Four equal posts hold the machine bed of a bench dispenser above its sheet-metal floor, so that the bed's linear guides stay flat. The bed's underside lies 38 mm above the floor; the floor is 2 mm thick and the bed 6 mm, both with 4.5 mm holes on the post's axis, for an M4 × 10 screw from below and an M4 × 14 from above. Bed and slides weigh about 2.5 kg together, the place is dry, and 1,200 posts are needed a year.

Length is what matters here: four posts of unequal length would twist the bed. A round post turned from aluminium 6061-T6 bar gets both end faces square to its axis, 38 mm apart.

Each screw reaches 8 mm into the post, 10 − 2 below and 14 − 6 above. I cut M4 threads 10 mm deep at both ends, over drilled holes of 11.4 mm, which leaves 15 mm solid between them.

The load is small: 2.5 kg over four posts is 6 N each. The diameter of 10 mm comes from the ends instead. It leaves 3 mm of wall round the thread and, inside the 0.4 mm chamfer, a ring 9.2 mm across that bears well outside the 4.5 mm holes.

The model, in CadQuery:

```python
"""Pillar."""

import cadquery as cq

PITCH = {2: 0.4, 3: 0.5, 4: 0.7, 5: 0.8, 6.35: 0.907}
CORE = {2: 1.6, 3: 2.5, 4: 3.3, 5: 4.2, 6.35: 5.5}
FOOT_H = 16
SHEET = 2
BED_Z = 62
BED_T = 6


def tapped(body, face, d, depth):
    """Blind threads, drilled two pitches deeper."""
    body = body.faces(face).workplane().hole(d, depth)
    return body.faces(face).workplane().hole(CORE[d], depth + 2 * PITCH[d])


height = BED_Z - BED_T - FOOT_H - SHEET
part = cq.Workplane("XY").circle(10 / 2).extrude(height)
part = part.faces("<Z or >Z").edges().chamfer(0.4)
part = tapped(part, "<Z", 4, 10)
part = tapped(part, ">Z", 4, 10)

result = part
```
